In each half of a two-finger gripper, a pair of equal links keeps the finger parallel as it swings through 75°, and this is the link that isn't driven. Its two pins are 52 mm apart, parallel, and 3.95 mm in diameter. The upper pin crosses a fork whose cheeks are 20.4 mm apart; the lower one crosses the finger, with cheeks 8.4 mm apart. Both forks are centred on the same plane. With objects up to 90 mm wide between the fingers, up to 75 N runs along the link at the servo's stall, either way. It works dry, indoors, through lessons of continuous picking, and play at the pins shows directly at the fingertip. The yearly need is 2,400.

Strength hardly matters: across an eye there are (10 - 4) x 8 = 48 mm², so 75 N makes under 2 MPa. What counts is how squarely the link sits on its pins and how well it runs dry. PA6-GF30 does that without bushes, and the mould gives the two unequal eyes in one piece.

The body is 8 mm thick and fills the finger's fork with 0.2 mm to each side. At the upper end, bosses widen the eye to 20 mm, so it nearly fills the wide fork as well and can't slide along its pin or tilt.

Between the eyes I pocket both faces down to a 3 mm web with 2.2 mm rims. That avoids a thick middle that would sink and warp. One long edge bows out by 3.5 mm.

The mould parts at mid-thickness, with 1° of draft each way on the outer edges and the bosses. The pockets' walls have 1° too: straight ones, 2.5 mm deep, would drag on the steel as the part leaves the mould. This narrows each pocket by 0.04 mm a side at its floor. Both holes are cored small and reamed to 4 mm, which leaves 0.05 mm on the pins and takes out the core pins' draft.

The part in build123d (millimetres):

```python
"""Outer link."""

import math
from build123d import *

DRAFT = 1
LINK_L = 52
LINK_T = 8
LINK_WEB = 3
LINK_RIM = 2.2
LINK_BOW = 3.5
EYE_R = 5
PIN_HOLE = 4
KNUCKLE_W = 26
KNUCKLE_GAP = 20.4


def slope(degrees):
    return math.tan(math.radians(degrees))


def at(points, z=0, dx=0):
    return [Pos(x + dx, y, z) for x, y in points]


def turned(*outline):
    """A solid turned about Z from (radius, z) corners; a third number chamfers that corner."""
    with BuildPart() as part:
        with BuildSketch(Plane.XZ) as section:
            Polygon(*[p[:2] for p in outline], align=None)
            for r, z, size in (p for p in outline if len(p) > 2):
                chamfer(section.vertices().sort_by_distance((r, z, 0))[0], size)
        revolve(axis=Axis.Z)
    return part.part


def post(d, z0, z1, grow=0.5):
    """A moulded post or core pin, d across at z0, that grows toward z1 by its draft."""
    return turned((0, z0), (d / 2, z0), (d / 2 + abs(z1 - z0) * slope(grow), z1), (0, z1))


def drilled(points, d, z0, z1):
    return [post(d, z0, z1, 0).moved(place) for place in at(points)]


def bowed_bar(r, bow):
    """A link's outline: round by r about the upper pin at the origin and the lower pin LINK_L below, with its +X side bowed out."""
    centre = ((LINK_L / 2) ** 2 - bow**2) / (2 * bow)
    x, y, _ = Vector(centre, LINK_L / 2).normalized() * r
    with BuildSketch() as outline:
        with BuildLine():
            ThreePointArc((-r, 0), (0, r), (x, y))
            ThreePointArc((x, y), (r + bow, -LINK_L / 2), (x, -LINK_L - y))
            ThreePointArc((x, -LINK_L - y), (0, -LINK_L - r), (-r, -LINK_L))
            Line((-r, -LINK_L), (-r, 0))
        make_face()
    return outline.sketch


def link_pockets(outline, start):
    """The two pockets that leave a link its web and rims; they narrow by the draft from mouth to floor."""
    with BuildPart() as cutter:
        with BuildSketch():
            add(outline)
            with Locations((0, -start)):
                Rectangle(LINK_L, LINK_L - EYE_R - start, align=(Align.CENTER, Align.MAX), mode=Mode.INTERSECT)
            fillet(vertices(), 1.5)
        extrude(amount=(LINK_T - LINK_WEB) / 2, taper=DRAFT)
        mirror(about=Plane.XY)  # one half cuts the pocket, the other lies outside the link
    return [cutter.part.moved(Pos(0, 0, way * LINK_T / 2)) for way in (1, -1)]


hole = PIN_HOLE

with BuildPart() as link:
    extrude(bowed_bar(EYE_R, LINK_BOW), LINK_T / 2, taper=DRAFT)
    mirror(about=Plane.XY)
    add([post(2 * EYE_R - 1.4, way * (KNUCKLE_GAP / 2 - 0.2), 0, DRAFT) for way in (1, -1)])
    add(link_pockets(bowed_bar(EYE_R - LINK_RIM, LINK_BOW), EYE_R + 1), mode=Mode.SUBTRACT)
    if hole:
        add(drilled([(0, 0), (0, -LINK_L)], hole, -KNUCKLE_W, KNUCKLE_W), mode=Mode.SUBTRACT)

result = link.part
```
